- Lies under the M6 screw that clamps a thigh plate onto the knee axle, one on each side of the leg.
- The screw's head is 10 mm across; it pulls with 9 kN.
- The washer rests on the floor of an aluminium counterbore, 26 mm across and 9 mm deep.
- In the middle of that floor is a 12 mm hole, 12.8 mm at its chamfer. The axle's end stops 0.5 mm below the floor and must not be touched.
- The head must not stand out of the counterbore.
- In the open, touched by hands; indoors.
- 80 a year.

The screw's head is smaller than the hole beneath it, so this washer is a bridge, not just a bearing face. At 25 mm across it nearly fills the counterbore. It presses on about 330 mm² of aluminium, at 27 MPa.

It is 3 mm thick, which with the 6 mm head just fills the 9 mm depth. That thickness has to resist dishing. The load enters at a mean radius of about 4 mm and leaves at about 9.5 mm, which bends the ring with roughly 540 MPa on average, and about twice that at the edge of its hole. Soft stainless steel would yield, so I take grade 420 and harden it to 50 HRC.

It also resists rust from hands, and is left bright. It is turned from bar with a 6.6 mm hole and chamfered edges.

The part in FreeCAD (millimetres):

```python
"""Knee washer."""

import FreeCAD as App
import Part
from FreeCAD import Vector

CLEAR = {3: 3.4, 4: 4.5, 5: 5.5, 6: 6.6}
LEAD = 0.4  # chamfer of rim and hole, on both faces
MAIN_WASHER = (25, 3)
bore = CLEAR[6]

d, to = MAIN_WASHER
bush = Part.makeCylinder(d / 2, to).cut(Part.makeCylinder(bore / 2, to))
ends = [e for e in bush.Edges if isinstance(e.Curve, Part.Circle)]
bush = bush.makeChamfer(LEAD, ends)

result = bush
Part.show(result)
```
